We need 4,000 side walls a year, a left and a right for each small, transparent desktop bin. Each leans outward by 5 degrees, joins the front and rear walls and carries one end of the lid's hinge.

Datum: the bin's centre line at table level, in mm. The inner faces of front and rear wall are 28.5 away there and lean outward by 5 degrees. Their slots, 15.25 x 2.75, are centred 27.5 and 78 up the slope. The rear wall ends 94 up the slope where it meets this part. The floor lies between the side walls with its underside 2 high, and this part's lower edge is level with that.

The hinge line is 37.5 behind the centre and 104.1 high. The lid is 2.5 thick, turns on tabs of 5 x 2.5, and has its underside at 102.8 when shut. For emptying it folds back by 160 degrees and must be stopped there. A finger may then press with 20 N on its edge, 77.5 from the hinge; both side walls share that.

The stop decides the shape. 20 N x 77.5 mm is 1.55 N m, and a stop close to the pivot would take a very large force. I run a heel 16 mm out behind the hinge, over the top of the rear wall. With its rounded corner it touches 15 mm from the pivot, so each wall takes 52 N there and 42 N in its hinge hole. The heel's face falls away by 0.5 mm towards the pivot, so only the tip touches and the lever stays long.

The ear round the hinge has a 6 mm radius and a 6.2 mm hole. The lid's tab measures 5.6 mm across its corners, so it turns freely. Radii of 3 mm ease the ear's roots, as acrylic cracks from sharp corners.

The part is laser-cut from clear 2.5 mm acrylic. Two tabs on both the front and the rear edge, 15 mm long, have 0.5 mm lead-ins and small round reliefs at their roots, so the shoulders seat fully. Turned over, the same piece serves on the other side.

CAD program (CadQuery, mm):

```python
"""Side wall, drawn flat: x runs back from the bin's centre line, y up the wall's slope from table level. The ear is at +x; turned over, the same piece serves on the other side."""

import math
import cadquery as cq

SHEET = 2.5  # set to each batch's measured thickness
LEAN = 5  # all four walls lean outward
FOOT = 62
WALL_H = 103
REAR_STEP_H = 94
TAB = 15
TAB_LEAD_IN = 0.5
TAB_RELIEF = 0.6
SIDE_TABS = (27.5, 78)
FLOOR_Z = 2
EAR_R = 6
PIVOT_Y = 37.5
PIVOT_HOLE = 6.2
LID_STOP = 160  # for emptying, the lid folds back by hand onto a heel behind each ear
HEEL_L, HEEL_TIP, HEEL_R, HEEL_RELIEF = 16, 4, 1, 0.5  # only its tip touches
EAR_ROOT_R, EAR_GAP = 3, 0.6
SIN, COS, TAN = (f(math.radians(LEAN)) for f in (math.sin, math.cos, math.tan))
EDGE_LEAN = math.degrees(math.atan(SIN))  # a panel's edge in its own plane
RIM_Z = WALL_H * COS + SHEET * SIN
PIVOT_Z = RIM_Z + SHEET / 2


def outside(z):
    """From the bin's middle to the outer face of the front or rear wall, at height z."""
    return FOOT / 2 + z * TAN


def inside(z):
    return outside(z) - SHEET / COS


def up_wall(z):
    """How far up the slope the middle of a wall's thickness reaches height z."""
    return (z - SHEET / 2 * SIN) / COS


def tab():
    """A tab that points along +x from an edge on the y axis."""
    return (
        cq.Workplane("XY")
        .box(2 * SHEET, TAB, SHEET, centered=(True, True, False))
        .edges("|Z and >X")
        .chamfer(TAB_LEAD_IN)
    )


def tab_reliefs(place):
    return (
        cq.Workplane(cq.Plane(place))
        .rarray(1, TAB + TAB_RELIEF / 2, 1, 2)
        .circle(TAB_RELIEF / 2)
        .extrude(SHEET)
    )


def point(frame, x=0.0, y=0.0, z=0.0):
    return (frame * cq.Location((x, y, z))).toTuple()[0]


pivot, ear_foot = (PIVOT_Y, up_wall(PIVOT_Z)), REAR_STEP_H + EAR_GAP
foot, front, rear = (inside(v * COS) for v in (FLOOR_Z, WALL_H, ear_foot))
heights = [height + SHEET / 2 * TAN for height in SIDE_TABS]
tabs = [
    cq.Location((side * inside(v * COS), v, 0), (0, 0, 1), 90 - side * (90 + EDGE_LEAN))
    for side in (-1, 1)
    for v in heights
]
# of the folded lid, on the leaning wall's inner edge
lid_face = cq.Location((*pivot, 0), (0, 0, 1), 180 - LID_STOP) * cq.Location((0, -SHEET / 2 * (1 + TAN), 0))
chin, tip, root = (point(lid_face, *p)[:2] for p in ((HEEL_L, -HEEL_TIP), (HEEL_L, 0), (0, -HEEL_RELIEF)))
knee, throat, brow = (PIVOT_Y + EAR_R, ear_foot), (PIVOT_Y + EAR_R, pivot[1]), (PIVOT_Y - EAR_R, WALL_H)

wall = (
    cq.Workplane("XY")
    .polyline([
        (-foot, FLOOR_Z), (foot, FLOOR_Z), (rear, ear_foot), knee, chin, tip, root,
        (PIVOT_Y, WALL_H), (-front, WALL_H),
    ])
    .close()
    .extrude(SHEET)
    .pushPoints([pivot])
    .circle(EAR_R)
    .extrude(SHEET)
)
for places, radius in (([knee, throat, brow], EAR_ROOT_R), ([chin, tip], HEEL_R), ([(rear, ear_foot)], EAR_GAP)):
    corners = [
        wall.edges("|Z").edges(cq.selectors.NearestToPointSelector((*place, SHEET / 2))).val()
        for place in places
    ]
    wall = wall.newObject(corners).fillet(radius)
for place in tabs:
    wall = wall.union(cq.Workplane(obj=tab().val().moved(place))).cut(tab_reliefs(place))
wall = wall.faces(">Z").workplane(origin=(0, 0, SHEET)).pushPoints([pivot]).hole(PIVOT_HOLE)

result = wall
```
